- The frame joins both ends of a servo motor, holds its stator and carries off at least 47 W. Yearly need: 100,000.
- Datum: front end and axis; "top" is the lead side. Seen from the rear, x runs to the right and y to the top. Length 67 mm, within a 60 mm square.
- Stator core: 55.09 mm outside, 42 mm long, its front at 18.5 mm. It must hold 3.6 N m at 100 °C. A groove in its back, 1.9 wide and 0.9 deep, lies 15° from the top and sets its angle.
- End plates: spigots of 53.98 x 2 mm in front and 56.98 x 1.5 mm behind. M3 screws at (26.5, 16.5) and every 90° on reach 8.9 mm in at the front and 5.5 mm at the rear.
- M4 mounting bolts at (±24.75, ±24.75) need room for 7 mm heads and a key.
- On top: cover screws M3 at x = ±12.2, 51.3 mm back; earth screw M3 at x = -11.8, 60.7 mm back; three 1.5 mm leads, 2.45 mm apart, enter 61.9 mm back in a silicone bush, 10.3 x 4.7 mm when free.

An extrusion gives the square, the corner reliefs and a draft-free bore in one section, and 6063 conducts heat well. The bores step down from 57 to 55 to 54 mm, so one chucking from the rear cuts both registers and the core's seat in line.

The core is 0.09 mm larger than its seat. At 200 °C the frame opens by about 0.23 mm and the core drops in, onto a shoulder at 18.5 mm. Aluminium outgrows steel by about 0.05 mm at 100 °C, so nearly half the grip remains. A short relief at the shoulder lets the core seat squarely.

The wall is 2.5 mm at the flats and 1.5 mm at the rear register. The M3 threads therefore sit beside the reliefs, where there is metal. A 1.5 mm hole takes a pin for the core's groove, and a 10 x 4.4 mm window, chamfered on its outer edge, lets the leads in. Its inner edge stays sharp, and the bush keeps the leads off it. Fine lines run along three sides.

The model, in build123d:

```python
"""Frame. z = 0 is its front end, z runs to the rear and y to the top.

Names that end in _Z are stations: they count from the motor's mounting face, 6.5 ahead of the front end.
"""

import math
from build123d import *

SQUARE = 60
HALF = SQUARE / 2
FRAME_Z = 6.5
BRACKET_Z = 73.5
RELIEF, RELIEF_ROOT, RELIEF_LIP = 10, 5, 2.5
TIE = (26.5, 16.5)  # flange and bracket screws, at 90 degrees pitch
TIE_THREAD = 10
TAP_DRILL = {2: 1.6, 2.5: 2.05, 3: 2.5, 5: 4.2}
PITCH = {2: 0.4, 2.5: 0.45, 3: 0.5, 5: 0.8}
LEAD_IN = 0.3
FRONT_BORE = 54
BORE = 55
REAR_BORE = 57
REAR_BORE_DEEP, BORE_RELIEF = 1.7, (0.25, 2)  # the relief at the shoulder, deep and long
FRAME_LONG = BRACKET_Z - FRAME_Z
LINE_AT, LINE_R, LINE_DEEP = 12, 0.8, 0.1
WINDOW_LONG, WINDOW_WIDE, WINDOW_Z = 10, 4.4, 68.4  # the phase leads go in here
GUIDE_D = 1.5
GUIDE_Z = 63
EARTH_X = -11.8
EARTH_Z = 67.2
TEETH = 12
TOOTH_PITCH = 360 / TEETH
STACK_Z = 25
COVER_LONG = 29
COVER_Z = BRACKET_Z - COVER_LONG / 2
COVER_SCREW = (12.2, -1.2)
QUARTERS = (0, 90, 180, 270)


def tan(degrees):
    return math.tan(math.radians(degrees))


def polar(r, degrees):
    return r * math.cos(math.radians(degrees)), r * math.sin(math.radians(degrees))


def turned(point, degrees):
    return polar(math.hypot(*point), math.degrees(math.atan2(point[1], point[0])) + degrees)


TIES = [turned(TIE, a) for a in QUARTERS]
COVER_SCREWS = [(side * COVER_SCREW[0], COVER_SCREW[1]) for side in (1, -1)]
GUIDE_X = polar(BORE / 2, 90 - TOOTH_PITCH / 2)[0]


def half_section(points, rounds=()):
    """A section (radius, z) to revolve about Z. rounds: (corner's index, radius)."""
    with BuildSketch(Plane.XZ) as section:
        with BuildLine():
            Polyline(*points, close=True)
        make_face()
        for k, radius in rounds:
            fillet(section.vertices().sort_by_distance((*points[k], 0))[0], radius)
    return section.sketch


def body_outline(inset=0.0):
    """The square with its four corner reliefs, which give a key room at the mounting bolts."""
    with BuildSketch() as outline:
        Rectangle(SQUARE - 2 * inset, SQUARE - 2 * inset)
        with GridLocations(SQUARE, SQUARE, 2, 2):
            RectangleRounded(2 * (RELIEF + inset), 2 * (RELIEF + inset), RELIEF_ROOT + inset, mode=Mode.SUBTRACT)
        lips = [v for v in outline.vertices() if max(abs(v.X), abs(v.Y)) > HALF - inset - 0.01]
        fillet(lips, RELIEF_LIP - inset)
    return outline.sketch


def drilled_depth(d, depth):
    return depth + 4 * PITCH[d]


def blind_thread(d, depth):
    """A tapped hole with its drilled end, from z = 0 downward."""
    core, deep = TAP_DRILL[d] / 2, drilled_depth(d, depth)
    with BuildPart() as hole:
        revolve(half_section([(0, 0), (d / 2, 0), (d / 2, -depth), (core, -depth), (core, -deep), (0, -deep - core * tan(20))]), Axis.Z)
    return hole.part


def frame_outline():
    """The extrusion has two fine lines along each side and along its underside."""
    with BuildSketch() as outline:
        add(body_outline())
        with Locations(*[turned((HALF + LINE_R - LINE_DEEP, side * LINE_AT), a) for a in (0, 180, 270) for side in (1, -1)]):
            Circle(LINE_R, mode=Mode.SUBTRACT)
    return outline.sketch


def frame_bore():
    """(radius, z) from the rear end to the front end."""
    front, bore, rear = FRONT_BORE / 2, BORE / 2, REAR_BORE / 2
    step, shoulder, (deep, long) = FRAME_LONG - REAR_BORE_DEEP, STACK_Z - FRAME_Z, BORE_RELIEF
    return [(rear + LEAD_IN, FRAME_LONG), (rear, FRAME_LONG - LEAD_IN), (rear, step), (bore + LEAD_IN, step), (bore, step - 2 * LEAD_IN),
            (bore, shoulder + long), (bore + deep, shoulder + long / 2), (bore + deep, shoulder), (front, shoulder), (front, 0.5), (front + 0.5, 0)]


top = Plane((0, HALF, -FRAME_Z), x_dir=(1, 0, 0), z_dir=(0, 1, 0))  # on it, y is minus the station
with BuildPart() as frame:
    extrude(frame_outline(), FRAME_LONG)
    revolve(half_section([(0, FRAME_LONG), *frame_bore(), (0, 0)]), Axis.Z, mode=Mode.SUBTRACT)
    thread = blind_thread(3, TIE_THREAD)
    with Locations(*[Location((*p, FRAME_LONG)) for p in TIES], *[Location((*p, 0), (180, 0, 0)) for p in TIES]):
        add(thread, mode=Mode.SUBTRACT)
    # Under the power cover: lead window, two cover threads, the earth thread and the hole for the guide pin
    with BuildSketch(top):
        with Locations((0, -WINDOW_Z)):
            SlotOverall(WINDOW_LONG, WINDOW_WIDE)
        with Locations(*[(x, -COVER_Z - y) for x, y in COVER_SCREWS], (EARTH_X, -EARTH_Z)):
            Circle(3 / 2)
        with Locations((GUIDE_X, -GUIDE_Z)):
            Circle(GUIDE_D / 2)
    extrude(amount=-RELIEF, mode=Mode.SUBTRACT)
    window = frame.faces().sort_by(Axis.Y)[-1].inner_wires().sort_by(SortBy.LENGTH)[-1]
    chamfer(window.edges(), LEAD_IN)

result = frame.part
```
